A drive wheel of an indoor robot hangs on a sprung arm, and this piece is the pivot on which that arm swings. Distances are in mm from the outer face of the chassis web, outward along the pivot's axis.

- Web: steel plate 10 thick with a 20.2 hole; the pivot stays in it for good.
- Arm: 20 thick, its near face at 12. A plain bush, bore 20, length 25, sits centred in it, and the bush's ends take side thrust.
- The arm swings from −7.25 to +5 degrees and must come off outward for service.
- Bending moment at the root of the journal: 40 N m at most, from wheel load and drive force together.
- Dry indoor use, some floor dust.
- 20 a year.

A pivot that stays in a steel web for good is best welded, so I turn it from S235.

A 20 mm spigot, 9 long, locates it in the web's hole and stops 1 mm short of the far face. A 32 mm collar, 9.3 thick, stands against the web and gives the bush a thrust face.

The journal is 19.95 in diameter and 25.4 long. The bush is 25 long, so it keeps 0.4 mm of end play once a washer is clamped on the journal's end, and the arm can't be pinched. An M8 thread, 18 deep, takes that washer's screw; undoing it frees the arm outward.

At the root, 40,000 N mm over a section modulus of about 780 mm³ gives 51 MPa, far below the steel's 225 at this thickness. The diameter therefore follows the bush, not strength. The journal's end is chamfered to lead the bush on.

CAD program (build123d, mm):

```python
"""Swing stud. Origin on the web's outer face."""

from build123d import *

METRIC = {2: (0.4, 2.3, 3.8, 2, 1.5), 2.5: (0.45, 2.9, 4.5, 2.5, 2), 3: (0.5, 3.4, 5.5, 3, 2.5), 4: (0.7, 4.5, 7, 4, 3), 5: (0.8, 5.5, 8.5, 5, 4), 6: (1, 6.6, 10, 6, 5), 8: (1.25, 9, 13, 8, 6)}
WEB_X = 178
WEB_T = 10
ARM_X = 200
ARM_T = 20
SWING_BUSH = (20, 25, 25)
STUD_L = SWING_BUSH[2] + 0.4
Z = Vector(0, 0, 1)
CUT = Mode.SUBTRACT


def bores(holes, d, depth):
    """Holes given as (mouth, way in)."""
    add([Solid.make_cylinder(d / 2, depth, Plane(origin=at, z_dir=way)) for at, way in holes], mode=CUT)


def tapped(holes, m, depth):
    """Blind threads, drilled 2.5 pitches deeper."""
    bores(holes, m, depth)
    bores(holes, m - METRIC[m][0], depth + 2.5 * METRIC[m][0])


def down(points, z, way=-1):
    return [(Vector(x, y, z), Z * way) for x, y in points]


def turned(*profile):
    """A solid of revolution about z from (diameter, z) corners."""
    add(Solid.revolve(Face(Wire.make_polygon([(d / 2, 0, z) for d, z in profile])), 360, Axis.Z))


collar = ARM_X - WEB_X - WEB_T - (STUD_L - ARM_T) / 2
with BuildPart() as stud:
    turned((0, 1 - WEB_T), (19, 1 - WEB_T), (20, 1.5 - WEB_T), (20, 0), (32, 0), (32, collar), (19.95, collar), (19.95, collar + STUD_L - 0.5), (19, collar + STUD_L), (0, collar + STUD_L))
    tapped(down([(0, 0)], collar + STUD_L), 8, 18)

result = stud.part
```
